This is the front half of a two-pole 125 A breaker's case. It keeps fingers from live parts and leads arc gas out.

- Datum: the middle of the breaker's back; X toward the line end, Y toward the user, Z across.
- Base: 165 x 105 mm, joined at Y = 24, with screws at X = ±70, Z = ±15.5. Its dowels, 4 mm thick and 2.8 mm high, stand at X = 77.5, Z = -17.5 and at X = -77.5, Z = 17.5. M4 screws at X = ±67, Z = 0 fix it down, worked from the front.
- Tongues on the base, 12.6 mm wide, fill the partitions' slots up to Y = 35.5, under the trip shaft's sleeves.
- Half of a crossbar's 9.9 mm journals, at X = -17, Y = 24. A trip shaft in 12 mm sleeves crosses at X = -41, Y = 42.
- Handle: pivot at X = -1.5, Y = 26, swing ±14.5°, grip 9 x 13 mm. A curved shield on it, 18 mm wide and of 42.5 mm radius about the pivot, closes the slot from inside.
- A lined steel guard lies at Y = 68.3. Its window, 24 x 52 mm, is centred on X = -9.
- M8 terminals at X = ±72, Z = ±35, worked from the front.
- Arc plates at Z = ±35, X = 24 to 46, top at Y = 34.4. All gas must pass between them and leave at the line end.
- A 4 mm test button at X = -51.5, Z = 30.4.
- 10 kA faults; 5,000 a year.

The cover meets arc gas directly, so it is compression-moulded BMC, with a roof 3 mm thick at Y = 68, just under the guard.

Only a nose of 51 x 23 mm rises through the guard's window, with 0.5 mm a side, to Y = 70.5. Its slot is 14 mm wide for the 13 mm grip and 32 mm long for the swing.

In each pole a baffle hangs from the roof to 0.4 mm above the top arc plate. Without it, gas would pass over the plates and leave uncooled. Behind it three slots of 18 x 2 mm, or about 100 mm² a pole after draft, let the gas out at the line end.

That end's terminals stay live when the breaker is off, so walls of full height flank them. The load end steps down to Y = 44. Both have pockets 26 mm wide, open to the front.

The partitions have slots 13 mm wide, open at the joint, so the cover can be lowered over the shaft's sleeves. A boss with a 4.2 mm bore guides the button.

The model, in FreeCAD:

```python
"""Main cover."""

import FreeCAD as App
import Part
from FreeCAD import Vector
from math import cos, radians, tan

DRAFT = 0.6  # degrees on mouldings
PLAY = 0.2  # on the diameter of moulded and punched pivots and seats
TAPPING_HOLE = {2.9: 3.2, 3.5: 4, 3.9: 4.2}
LABEL_SINK = 0.3  # depth of a moulded field for a label
MAIN_WINDOW_W, MAIN_WINDOW_H, MAIN_WINDOW_Z = 24, 52, 421
BAR_X = 35
MAIN_Z, MAIN_LONG, MAIN_W, MAIN_HIGH, MAIN_FACE = 430, 165, 105, 68, 70.5
MAIN_SPLIT, MAIN_WALL, MAIN_INSIDE, MAIN_END_WALL, MAIN_END_HIGH = 24, 3, 57, 61, 44
MAIN_BAY = 29.4
MAIN_POCKET = 20
TERMINAL_POCKET = 26
MAIN_SCREW_Z, MAIN_BARRIER_Z = 15.5, 19.3  # beside the cover's screws, walls of full height enclose each line terminal
MAIN_COVER_SCREW = 70
MAIN_VENTS = (42, 47, 52)
MAIN_DOWEL, MAIN_DOWEL_X, MAIN_DOWEL_HIGH = 4, 77.5, 2.8  # moulded on the base, to place the cover
MAIN_SLOT_W, MAIN_GAP, MAIN_VENT_W, MAIN_VENT_H, MAIN_EDGE, MAIN_NOSE_EDGE = 14, 0.5, 18, 2, 1, 0.7
MAIN_LABEL, MAIN_LABEL_Z = (-42, 42, 28), 32  # a sunk field for a rating plate on each side of the nose
MAIN_LOAD_SCREW = -51.5
CROSSBAR_AT = (-17, MAIN_SPLIT)
CROSSBAR = 10
MECH_T = 1.5
LEVER_PIVOT = (-1.5, 26)
MAIN_THROW = 14.5
GRIP_T = 9
SHIELD_R = 42.5
SHIELD_W = 18
MAIN_SLOT = (MAIN_FACE - LEVER_PIVOT[1]) * tan(radians(MAIN_THROW)) + GRIP_T / 2 / cos(radians(MAIN_THROW))
SHAFT_X = -41
SHAFT_Y = 42
SHAFT_RELEASE = 18
TRIP_PADDLE_HUB = 6
TRIP_ARM_TOP = 5
BUTTON_Z, BUTTON_STEM, BUTTON_HEAD, BUTTON_HEAD_T, BUTTON_BOSS, BUTTON_BOSS_Y = 30.4, 4, 6, 2, 10, 58
CHUTE_W = 24.6
CHUTE_FIRST = 13.7
CHUTE_PITCH = 3.2
CHUTE_PLATES = 7
BAFFLE_X = (41, 44.5)  # hangs from the cover onto the top plate, so that all gas passes between the plates
SIDES = (-1, 1)


def on_trip_arm(x, level):
    """How high a level of the trip shaft's arm, which the button presses, stands over x, once the shaft has turned to its stop."""
    return SHAFT_Y + level / cos(radians(SHAFT_RELEASE)) + (x - SHAFT_X) * tan(radians(SHAFT_RELEASE))


BUTTON_TIP = SHAFT_Y + TRIP_ARM_TOP
BUTTON_STROKE = round(BUTTON_TIP + BUTTON_STEM / 2 - on_trip_arm(MAIN_LOAD_SCREW, TRIP_ARM_TOP + BUTTON_STEM / 2), 2)
BUTTON_WELL_Y = MAIN_HIGH - BUTTON_HEAD_T - BUTTON_STROKE

ALONG_X = App.Placement(Vector(0, 0, 0), App.Rotation(Vector(0, 1, 0), 90))  # a profile's x is -Z, its y is Y
ALONG_Y = App.Placement(Vector(0, 0, 0), App.Rotation(Vector(1, 0, 0), -90))  # a profile's x is X, its y is -Z


def outline(x0, x1, y0, y1, radius, level):
    """A closed rectangular outline, with rounded corners if it has a radius."""
    if not radius:
        corners = ((x0, y0), (x1, y0), (x1, y1), (x0, y1), (x0, y0))
        return Part.makePolygon([Vector(x, y, level) for x, y in corners])
    r, up = radius, Vector(0, 0, 1)
    return Part.Wire([
        Part.makeLine(Vector(x0 + r, y0, level), Vector(x1 - r, y0, level)),
        Part.makeCircle(r, Vector(x1 - r, y0 + r, level), up, 270, 360),
        Part.makeLine(Vector(x1, y0 + r, level), Vector(x1, y1 - r, level)),
        Part.makeCircle(r, Vector(x1 - r, y1 - r, level), up, 0, 90),
        Part.makeLine(Vector(x1 - r, y1, level), Vector(x0 + r, y1, level)),
        Part.makeCircle(r, Vector(x0 + r, y1 - r, level), up, 90, 180),
        Part.makeLine(Vector(x0, y1 - r, level), Vector(x0, y0 + r, level)),
        Part.makeCircle(r, Vector(x0 + r, y0 + r, level), up, 180, 270),
    ])


def lane(x0, x1, wide, y=0, radius=0):
    """The limits and the corner radius of a rectangle along x."""
    return x0, x1, y - wide / 2, y + wide / 2, radius


def drafted(limits, start, end, plane=ALONG_Y):
    """Extrudes a rectangle between two levels of a plane, narrowing as it goes."""
    x0, x1, y0, y1, radius = limits
    inset = abs(end - start) * tan(radians(DRAFT))
    first = outline(x0, x1, y0, y1, radius, start)
    last = outline(x0 + inset, x1 - inset, y0 + inset, y1 - inset, radius - inset if radius else 0, end)
    return Part.makeLoft([first, last], True, True).transformed(plane.toMatrix())


def drafted_disc(diameter, centre, start, end, draft=DRAFT):
    """Extrudes a disc between two levels along Y, narrowing as it goes."""
    high = abs(end - start)
    cone = Part.makeCone(diameter / 2, diameter / 2 - high * tan(radians(draft)), high,
                         Vector(centre[0], centre[1], start), Vector(0, 0, 1 if end > start else -1))
    return cone.transformed(ALONG_Y.toMatrix())


def fillet_top(shape, level, radius):
    """Rounds all edges that lie at the top level."""
    return shape.makeFillet(radius, [e for e in shape.Edges if e.CenterOfMass.y > level - 0.001])


BAYS = (-BAR_X, 0, BAR_X)
PARTITIONS = (-BAR_X / 2, BAR_X / 2)
MAIN_COVER_SCREWS = [(end * MAIN_COVER_SCREW, side * MAIN_SCREW_Z) for end in SIDES for side in SIDES]
MAIN_DOWELS = [(end * MAIN_DOWEL_X, z) for end, z in zip(SIDES, PARTITIONS)]
SHAFT_PASS = TRIP_PADDLE_HUB + MAIN_GAP


def shield_vault():
    """The room for the handle's shield in the cover's roof."""
    vault = drafted(lane(-MAIN_INSIDE, MAIN_INSIDE, SHIELD_W + 2 * MAIN_GAP), MAIN_HIGH - MAIN_WALL, MAIN_FACE)
    return vault.common(Part.makeCylinder(SHIELD_R + MAIN_GAP, 2 * SHIELD_W, Vector(*LEVER_PIVOT, -SHIELD_W)))


CHUTE_Y = [CHUTE_FIRST + k * CHUTE_PITCH for k in range(CHUTE_PLATES)]

nose = [MAIN_WINDOW_Z - MAIN_Z + end * (MAIN_WINDOW_H / 2 - MAIN_GAP) for end in SIDES]
cover = drafted(lane(-MAIN_LONG / 2, MAIN_LONG / 2, MAIN_W, radius=2), MAIN_SPLIT, MAIN_HIGH)
for end in SIDES:
    span = sorted((end * MAIN_END_WALL, end * MAIN_LONG))
    cover = cover.cut(drafted(lane(*span, 2 * (MAIN_BARRIER_Z if end > 0 else MAIN_W)), MAIN_HIGH, MAIN_END_HIGH))
    for z in BAYS:  # pockets for the terminals, and in the middle for the base's fixing screws
        cover = cover.cut(drafted(lane(*span, TERMINAL_POCKET if z else MAIN_POCKET + 1, z), MAIN_HIGH, MAIN_SPLIT))
cover = fillet_top(cover.removeSplitter(), MAIN_HIGH, MAIN_EDGE)
cover = cover.fuse(drafted(lane(*nose, MAIN_WINDOW_W - 2 * MAIN_GAP, radius=1), MAIN_HIGH, MAIN_FACE)).removeSplitter()
cover = fillet_top(cover, MAIN_FACE, MAIN_NOSE_EDGE)
for side in SIDES:
    cover = cover.cut(drafted(lane(*MAIN_LABEL, side * MAIN_LABEL_Z, 1.5), MAIN_HIGH, MAIN_HIGH - LABEL_SINK))
for z in BAYS:
    bay = lane(-MAIN_INSIDE - MAIN_GAP, MAIN_INSIDE + MAIN_GAP, MAIN_BAY, z, 1)
    cover = cover.cut(drafted(bay, MAIN_SPLIT, MAIN_HIGH - MAIN_WALL))
cover = cover.cut(shield_vault())

# the trip button's guide, and the well that stops its head
boss = lane(-MAIN_INSIDE - 2, MAIN_LOAD_SCREW + BUTTON_BOSS / 2, BUTTON_BOSS, -BUTTON_Z, 1)
cover = cover.fuse(drafted(boss, MAIN_HIGH - MAIN_WALL, BUTTON_BOSS_Y)).removeSplitter()
cover = cover.cut(Part.makeCylinder((BUTTON_STEM + PLAY) / 2, MAIN_HIGH - BUTTON_BOSS_Y,
                                    Vector(MAIN_LOAD_SCREW, BUTTON_BOSS_Y, BUTTON_Z), Vector(0, 1, 0)))
cover = cover.cut(drafted_disc(BUTTON_HEAD + 3 * PLAY, (MAIN_LOAD_SCREW, -BUTTON_Z), MAIN_HIGH, BUTTON_WELL_Y))

slot = lane(LEVER_PIVOT[0] - MAIN_SLOT, LEVER_PIVOT[0] + MAIN_SLOT, MAIN_SLOT_W)
cover = cover.cut(drafted(slot, MAIN_FACE, MAIN_HIGH - MAIN_WALL))
cover = cover.cut(drafted(lane(SHAFT_X - SHAFT_PASS, SHAFT_X + SHAFT_PASS, 2 * BAR_X), MAIN_SPLIT, SHAFT_Y + SHAFT_PASS))
cover = cover.cut(Part.makeCylinder((CROSSBAR + PLAY) / 2, 2 * BAR_X, Vector(*CROSSBAR_AT, -BAR_X)))
for centre in MAIN_COVER_SCREWS:
    cover = cover.cut(drafted_disc(TAPPING_HOLE[3.5], centre, MAIN_SPLIT, MAIN_END_HIGH, -DRAFT))
for centre in MAIN_DOWELS:
    cover = cover.cut(drafted_disc(MAIN_DOWEL + PLAY, centre, MAIN_SPLIT, MAIN_SPLIT + MAIN_DOWEL_HIGH + PLAY))
for z in (-BAR_X, BAR_X):  # arc gas leaves at the line end, behind the guard
    baffle = lane(*BAFFLE_X, CHUTE_W - PLAY, z, 0.6)
    cover = cover.fuse(drafted(baffle, MAIN_HIGH - MAIN_WALL, CHUTE_Y[-1] + MECH_T + 2 * PLAY)).removeSplitter()
    for y in MAIN_VENTS:
        vent = lane(z - MAIN_VENT_W / 2, z + MAIN_VENT_W / 2, MAIN_VENT_H, y)
        cover = cover.cut(drafted(vent, MAIN_END_WALL + 1, MAIN_INSIDE - 1, ALONG_X))

result = cover.removeSplitter()
Part.show(result)
```
